A robot's camera ball tilts between two arms, and at the driven side this fixed stub carries a bearing, holds the gear that the ball's motor walks round, and lets the leads in. From the arm's inner face on the tilt axis, inward, the gear (24 mm bore, 8 mm wide) must lie from 8 to 16 mm and a 6804 bearing (20 mm bore, 7 mm wide) from 19 mm; the ball's shell begins at 3 mm with a 48 mm opening. The 7 mm arm has three M4 clearance holes on a 33 mm circle, at 0°, 120° and 240°, and a groove 18.3 mm wide and 2.4 mm deep that leads up to the axis; the gear has three such holes, 60° further on. A sealed socket of 11.9 mm fits in the middle, the load is 75 N with 2.1 N m, and 60 are made a year.

Loads are small, so the neighbours' sizes rule. The stub is turned from 6061-T6 in steps on one axis, which keeps gear and bearing concentric.

A spigot of 18 mm, 2 mm high, slides up the arm's groove, so the closed ball can be lifted into place and stops with its holes in line. The groove is open below and doesn't carry the ball: it must be held or propped from beneath until the screws are in both arms. The flange is 44 mm across, 2 mm clear of the ball's opening all round, and 8 mm thick, which puts the gear in its plane. Six M4 threads share its 33 mm circle: three for the arm and three for the gear. At 2.1 N m each gear screw takes only 2100/16.5/3 = 42 N.

The gear centres on 23.95 mm. That seat runs on to a shoulder at 19 mm, which leaves 3 mm for the gear's screw heads. The bearing is pressed on the 20.01 mm journal. A 12 mm bore takes the socket and still leaves 4 mm of wall under the bearing and 3 mm in the spigot.

CAD program (build123d, mm):

```python
"""Trunnion."""

import math
from functools import cache
from build123d import *

def polar(r, angle, at=(0, 0)):
    return at[0] + r * math.cos(math.radians(angle)), at[1] + r * math.sin(math.radians(angle))


def ring(d, count, start=0, at=(0, 0)):
    """Points evenly spaced on a pitch circle."""
    return [polar(d / 2, start + k * 360 / count, at) for k in range(count)]


BEARINGS = {6004: (20, 27, 42, 12), 6202: (15, 21.4, 35, 11), 6204: (20, 28.6, 47, 14),  # bore, inner ring, outside, width
            6804: (20, 23.8, 32, 7), 6904: (20, 25.6, 37, 9), 32007: (35, 49, 62, 18)}
JOURNAL = {number: size[0] + (-0.01 if number == 6204 else 0.01) for number, size in BEARINGS.items()}  # g6, k6
LEAD_IN = 0.5
TRUNNION_D = 44
LEAD_BORE = 12
TRUNNION_SPIGOT = (18, 2)
ARM_X = (94, 101)
GEAR_BORE = 24
GEAR_SCREWS = ring(33, 3, 60)
TRUNNION_SCREWS = ring(33, 3)
TILT_PLATE_X = (65, 75)
HIGH = (Align.CENTER, Align.CENTER, Align.MAX)
CUT = Mode.SUBTRACT


def outline(*corners, on=Plane.XY):
    """A closed sketch through corners (x, y), or (x, y, r) for a radius; a negative r is a chamfer."""
    if sum(a[0] * b[1] - a[1] * b[0] for a, b in zip(corners, corners[1:] + corners[:1])) < 0:
        corners = corners[::-1]
    with BuildSketch(on) as sketch:
        Polygon(*[c[:2] for c in corners], align=None)
        for x, y, r in (c for c in corners if len(c) == 3 and c[2]):
            (fillet if r > 0 else chamfer)(sketch.vertices().sort_by_distance((x, y, 0))[0], abs(r))
    return sketch.sketch


def half_section(*corners):
    """The section of a round piece: corners (diameter, z), or (diameter, z, chamfer); a negative chamfer is a radius."""
    return outline(*[(c[0] / 2, c[1], -c[2] if len(c) == 3 else 0) for c in corners], on=Plane.XZ)


def on(face, points):
    """Places on a face, given as a plane or as a height; their z points out of it."""
    plane = face if isinstance(face, Plane) else Plane.XY.offset(face)
    return [Location(plane) * Pos(*p) for p in points]


def holes(places, d, depth):
    with Locations(*places):
        Cylinder(d / 2, depth, align=HIGH, mode=CUT)


@cache
def make_trunnion(geared=True):
    """Its flange lies on the arm at z = 0, and its spigot in the arm's groove; a socket shuts its bore, and a screw each of its holes."""
    seat, shoulder, (spigot, proud) = GEAR_BORE - 0.05, ARM_X[0] - TILT_PLATE_X[1], TRUNNION_SPIGOT
    with BuildPart() as part:
        revolve(half_section((LEAD_BORE, -proud, 0.5), (spigot, -proud, LEAD_IN), (spigot, 0), (TRUNNION_D, 0, 1), (TRUNNION_D, 8, 0.5), (seat, 8), (seat, shoulder, 0.6),
                             (JOURNAL[6804], shoulder), (JOURNAL[6804], shoulder + 8, 0.6), (LEAD_BORE, shoulder + 8, 0.5)), Axis.Z)
        holes(on(8, GEAR_SCREWS * geared + TRUNNION_SCREWS), 4, 8)
    return part.part


result = make_trunnion()
```
